Six germicidal tubes stand in a ring on a disinfection robot, and this part is the mast between them. It carries the head, hides the wiring and should throw the lamps' rear light outwards. Datum: the mast's axis at its foot.

- Tubes: 26 mm across, on radius 87 at 30, 90 degrees and so on.
- Holders at both ends: 20 high and 20 wide, reaching 12 behind the tube's axis. They need 896 mm between their faces. Each holder's lead leaves its back 12 mm from the mast's end.
- Foot plate and top plate: holes for M5 on radius 91 at 0, 60 degrees and so on; lead openings of 104 and 40 mm on the axis.
- Camera lenses hang beside the top from radius 100 outwards.
- Load: 60 N sideways at the head, or 88 N from front or rear, which is 85 N m at the foot.
- UV-C all day, -15 to 45 °C. 300 a year.

The section is the same from end to end, and 300 masts take 281 m of it, so I have a profile extruded in 6063-T6. Holders and gap together set the length: 896 + 2 x 20 = 936 mm.

Six hollow ribs, 45 mm wide, reach out to radius 97 between the tubes. The channels between them have their floors at radius 62, which leaves 12 mm behind each tube and 8 mm beside it. Bare aluminium reflects UV-C, so the channels are masked when the ribs are coated.

Walls of 2.4 mm leave the middle open for the leads. Each lamp lead enters through a 10 mm hole in the channel's floor, 12 mm from the end and level with the holder's outlet.

Every rib has a screw port in its tip, tapped M5 for 16 mm at both ends. So far out, the worst screw takes at most 2 x 85,000 / (6 x 91) = 311 N.

The model, in CadQuery:

```python
"""Column."""

import math
import cadquery as cq

LAMPS = 6
LAMP_ANGLES = [270 + k * 360 / LAMPS for k in range(LAMPS)]
HOLDER_GAP = 896
HOLDER_H = 20
RIB_W, RIB_R, CHANNEL_R = 45, 97, 62
COLUMN_WALL, SCREW_PORT_R, COLUMN_THREAD = 2.4, RIB_R - 6, 16
GROMMET_D, GROMMET_Z = 10, 12
COLUMN_LENGTH = HOLDER_GAP + 2 * HOLDER_H
PITCH = {3: 0.5, 4: 0.7, 5: 0.8, 6: 1, 8: 1.25}


def ring(radius, count, start=0.0):
    return [(radius * math.cos(math.radians(start + k * 360 / count)), radius * math.sin(math.radians(start + k * 360 / count))) for k in range(count)]


COLUMN_SCREWS = ring(SCREW_PORT_R, LAMPS)


def column_body(wall):
    """The hexagon and its ribs, set in by wall."""
    body = cq.Workplane("XY").polygon(LAMPS, 2 * (CHANNEL_R - wall) / math.cos(math.pi / LAMPS)).extrude(COLUMN_LENGTH)
    rib = (
        cq.Workplane("XY")
        .rect(2 * (RIB_R - wall), RIB_W - 2 * wall)
        .extrude(COLUMN_LENGTH)
        .edges("|Z")
        .fillet(3 - wall)
    )
    for k in range(LAMPS // 2):
        body = body.union(rib.rotate((0, 0, 0), (0, 0, 1), k * 360 / LAMPS))
    return body


def column_profile():
    """Six hollow ribs with a screw port each; the channels between them are the lamps' reflectors."""
    ports = cq.Workplane("XY").pushPoints(COLUMN_SCREWS).circle(2.5 + COLUMN_WALL).extrude(COLUMN_LENGTH)
    webs = (
        cq.Workplane("XY")
        .polarArray(SCREW_PORT_R, 0, 360, LAMPS)
        .rect(RIB_R - SCREW_PORT_R - 1, 5 + 2 * COLUMN_WALL, centered=(False, True))
        .extrude(COLUMN_LENGTH)
    )
    bores = cq.Workplane("XY").pushPoints(COLUMN_SCREWS).circle((5 - PITCH[5]) / 2).extrude(COLUMN_LENGTH)
    slots = (
        cq.Workplane("XY")
        .polarArray(SCREW_PORT_R - 6, 0, 360, LAMPS)
        .rect(6, 2.4, centered=(False, True))
        .extrude(COLUMN_LENGTH)
    )
    return column_body(0).cut(column_body(COLUMN_WALL)).union(ports).union(webs).cut(bores).cut(slots)


part = column_profile()

for z, depth in ((0, COLUMN_THREAD), (COLUMN_LENGTH, -COLUMN_THREAD)):
    part = part.cut(cq.Workplane("XY", origin=(0, 0, z)).pushPoints(COLUMN_SCREWS).circle(2.5).extrude(depth))

for x, y in ring(CHANNEL_R, LAMPS, LAMP_ANGLES[0]):
    grommets = (
        cq.Workplane(cq.Plane(origin=(x, y, 0), xDir=(0, 0, 1), normal=(x, y, 0)))
        .pushPoints([(GROMMET_Z, 0), (COLUMN_LENGTH - GROMMET_Z, 0)])
        .circle(GROMMET_D / 2)
        .extrude(2 * COLUMN_WALL, both=True)
    )
    part = part.cut(grommets)

result = part
```
